Three sliding decks reach through this cover on arms, into a bay of 24 V drives on the machine's right frame. It keeps hands and splashes out. Datum: bench under the frame's inner face, at mid-depth; x toward the decks, y rearward, z up, in mm.
- Drives and wires reach x = 56, y = -210 to 205, z = 218. Carriages reach z = 204 within x = 26. Decks end at x = 61.5.
- Arms, 10 thick, have undersides at z = 42 and 165, and come forward to y = -185 and -198.
- It comes off forward with the decks in place.
- M3 threads, in faces at x = 59: (y, z) = (-194, 141), (-13, 141), (8, 141), (-103, 77), (79, 77); and z = 35.5, y = -179, -89, 1, 91, 181.
- Rear panel: face y = 207, M3 screw at x = 48.5, z = 200.
- Front keypad: x = 41, z = 114.5; tail 4 x 14.
- Wires rise behind y = 166, tied at x = 6.5, into a tower from z = 221 with its side at x = 55.
- Floor: z = 31.
- Ethanol wiping; 150 yearly.

Only 5.5 mm lies between the motors and the deck ends, so the wall must be thin. Sheet of 1.5 mm leaves 3 mm to the motors and 1 mm to the decks. I laser-cut and fold it from 5052 aluminium, which bends well and needs no tooling at 150 a year. Powder coat stands up to ethanol.

The arms decide the shape. Their slots are 13 mm high, with 1 mm free below each arm and 2 mm above, and they are open at the rear. The cover therefore draws off forward past the arms; closed slots would mean taking the decks out first. Beside the arms the slots stand open, though, and 13 mm lets in a finger or a splash. Each slot therefore has a nylon strip brush along it, glued to the outside with epoxy. Its holder sits 8 mm above the slot and is at most 10 mm high, which keeps it clear of the screws at z = 77. The bristles are 21 mm long, to reach the slot's lower edge, and the arms and decks push them aside into the 10 mm under the holder; a holder right at the slot's edge would leave them only 2 mm.

Bristles stop a splash but not a finger, and any slot that passes a 10 mm arm passes a finger too. This cover alone therefore does not keep fingers out: they can reach the moving carriages, 33 mm behind the wall. The cure lies outside the brief, so I put it to the lead engineer: the drives must run only while a guard round the decks is shut, with a switch that cuts their 24 V when it is opened.

The slots leave three strips that join only at the front. Five screws hold the middle strip and five the bottom one. The folded top stiffens the upper strip.

The rear flange exists only above z = 177 mm, over the arms, and is 18 mm long. At full width it would strike the carriages on the way out. It carries a clinched nut for the rear panel. Below the flange the side runs on flat to y = 206.5, 0.5 mm short of that panel. If it ended where the flange's bend starts, at y = 204, splashes could get in through a 3 mm slit.

A notch in the top passes the wires, and a 6 x 16 mm slot the keypad's tail.

CAD program (OpenSCAD, mm):

```openscad
// Drive cover. Here x starts at the machine's middle and runs toward the frame,
// whose inner face is at HALF_W: the brief's x is HALF_W - x.

$fn = 96;

SHEET = 1.5;  // covers; bent at a radius of one thickness
HALF_W = 307;
HALF_D = 225;
BASE_TOP = 31;
HOUSING_X = 246.5;
HOUSING_Y = [-215, 207];
HOUSING_TOP = 221;
KEYPAD_AT = [266, HOUSING_Y[0], 114.5];
DECK_T = 10;
UPPER_Z = 175;
LOWER_Z = 52;
TOWER_X = 252;
CLEARANCE = 3.4;  // for M3
CLINCH_D = 4.2;
BACK_FLANGE = 18;
GAP = 0.2;  // between neighbouring flanges, and around the cover
PANEL_GAP = 0.5;  // between the side's rear edge and the rear panel
eps = 0.01;

function row(middle, pitch, count) =
    [for (k = [0 : count - 1]) middle + pitch * (k - (count - 1) / 2)];

// Screws in the side face: [y, z]
SKIRT_SCREWS = [for (y = row(1, 90, 5)) [y, 35.5]];
PANEL_SCREWS = [[-194, 141], [-13, 141], [8, 141], [-103, 77], [79, 77]];
CLINCH_SCREW = [HOUSING_X + 12, HOUSING_Y[1], 200];

// A box between limits.
module block(xs, ys, zs) {
    translate([xs[0], ys[0], zs[0]])
        cube([xs[1] - xs[0], ys[1] - ys[0], zs[1] - zs[0]]);
}

module rounded(size, r) {
    offset(r) offset(delta = -r) square(size);
}

// Section of a bend, its outer faces on the axes; short tails run into the sheets.
module bend(t = SHEET) {
    c = 2 * t;
    polygon(concat(
        [[0, c + eps]],
        [for (k = [0 : 24]) let (a = 180 + k * 90 / 24) [c + 2 * t * cos(a), c + 2 * t * sin(a)]],
        [[c + eps, 0], [c + eps, t]],
        [for (k = [24 : -1 : 0]) let (a = 180 + k * 90 / 24) [c + t * cos(a), c + t * sin(a)]],
        [[t, c + eps]]
    ));
}

// The side sheet, with flanges folded onto the top, the front and the back.
module folded(t = SHEET) {
    x0 = HOUSING_X;
    x1 = HALF_W - GAP;
    y0 = HOUSING_Y[0];
    y1 = HOUSING_Y[1];
    z0 = BASE_TOP + GAP;
    z1 = HOUSING_TOP;
    b = 2 * t;
    e = t + GAP;

    block([x0, x0 + t], [y0 + b, y1 - b], [z0, z1 - b]);

    // top
    block([x0 + b, x1], [y0 + e, y1 - e], [z1 - t, z1]);
    translate([x0, y0 + b, z1]) rotate([-90, 0, 0])
        linear_extrude(y1 - y0 - 2 * b) bend(t);

    // front
    block([x0 + b, x1], [y0, y0 + t], [z0, z1 - e]);
    translate([x0, y0, z0])
        linear_extrude(z1 - b - z0) bend(t);

    // back
    block([x0 + b, x0 + BACK_FLANGE], [y1 - t, y1], [z0, z1 - e]);
    translate([x0, y1, z0]) mirror([0, 1, 0])
        linear_extrude(z1 - b - z0) bend(t);
}

module cover() {
    difference() {
        union() {
            difference() {
                folded();

                // the back flange stays only above the arms
                block([HOUSING_X - eps, HALF_W], [HOUSING_Y[1] - 2 * SHEET, HALF_D], [0, UPPER_Z + 2]);
            }

            // below it the side runs on flat, up to the rear panel
            block([HOUSING_X, HOUSING_X + SHEET],
                  [HOUSING_Y[1] - 2 * SHEET - eps, HOUSING_Y[1] - PANEL_GAP],
                  [BASE_TOP + GAP, UPPER_Z - DECK_T]);
        }

        // slots for the decks; a strip brush is glued on outside, 8 above each
        for (s = [[UPPER_Z, -206], [LOWER_Z, -198]])
            translate([HOUSING_X - eps, s[1], s[0] - DECK_T - 1])
                rotate([90, 0, 90])
                    linear_extrude(20 + eps)
                        rounded([HALF_D - s[1], DECK_T + 3], 1);

        // way for the wires
        translate([TOWER_X + 4, 166, HOUSING_TOP - SHEET - eps])
            linear_extrude(SHEET + 2 * eps)
                rounded([HALF_W - TOWER_X, HALF_D - 166], 4);

        // for the keypad's tail
        translate(KEYPAD_AT + [-3, SHEET + eps, -8])
            rotate([90, 0, 0])
                linear_extrude(SHEET + 2 * eps)
                    rounded([6, 16], 1);

        translate(CLINCH_SCREW + [0, eps, 0])
            rotate([90, 0, 0])
                cylinder(d = CLINCH_D, h = SHEET + 2 * eps);

        for (p = concat(PANEL_SCREWS, SKIRT_SCREWS))
            translate([HOUSING_X - eps, p[0], p[1]])
                rotate([0, 90, 0])
                    cylinder(d = CLEARANCE, h = SHEET + 2 * eps);
    }
}

cover();
```
